- Guides the upper end of a sliding steel sleeve, 13.97 mm across, that moves 16.5 mm up and down.
- Sits in a copper collar. Datum: the collar's seat, z = 0, in a well 19.4 mm across. Below it is a 17 mm bore, 12.1 mm long.
- Under the collar the bush may run on into a space 24 mm across.
- Collar and sleeve are already fixed when the bush goes in, and may be a few hundredths of a millimetre out of line.
- At the lower end of travel a nut on the sleeve, 16 mm across flats, lands on top of the bush with up to 600 N. Its underside must be at least 0.5 mm above the collar's rim, which is at z = 0.5.
- The space below breathes air past the sleeve as it moves. Oil comes from above.
- No vacuum here; 125 °C at most.
- Make 2,000 a year.

Steel slides here with a little oil, so phosphor bronze is a good partner. The bore is 14 mm, reamed, which leaves 0.03 mm of play on the sleeve. It runs 15 mm below the seat, 2.9 mm past the collar, because a longer guide lets the sleeve tilt less.

A press fit would force the bush to follow the collar's bore and could pinch the sleeve. I make it 16.9 mm outside and bond it in, so it lines itself up on the sleeve before the bond sets.

The nut's 600 N goes through a 19 mm lip, 1 mm thick, straight into the collar's seat and not into the bond. The lip's top is at z = 1, which gives the 0.5 mm above the rim. A groove 2 mm wide and 0.5 mm deep runs the full length, for air and oil. The bush is turned and reamed in one chucking, then the groove is broached.

The model, in CadQuery:

```python
"""Guide bush."""

import cadquery as cq

EDGE = 0.3  # broken edges and lead-ins
SLEEVE_D = 14
GUIDE_D, GUIDE_L, GUIDE_LIP_D, GUIDE_LIP = 17, 15, 19, 1
BOND_GAP = 0.1  # the guide lines itself up on the sleeve before its bond sets
AIRWAY_W, AIRWAY_DEPTH = 2, 0.5  # lets the space below breathe and takes oil

lip = cq.Workplane("XY").circle(GUIDE_LIP_D / 2).extrude(GUIDE_LIP)

airway = cq.Workplane("XY").box(
    SLEEVE_D / 2 + AIRWAY_DEPTH, AIRWAY_W, 2 * GUIDE_L, centered=(False, True, True)
)

result = (
    cq.Workplane("XY")
    .circle((GUIDE_D - BOND_GAP) / 2)
    .extrude(-GUIDE_L)
    .union(lip)
    .faces(">Z")
    .workplane()
    .hole(SLEEVE_D)
    .faces("<Z")
    .edges()
    .chamfer(EDGE)
    .cut(airway)
)
```
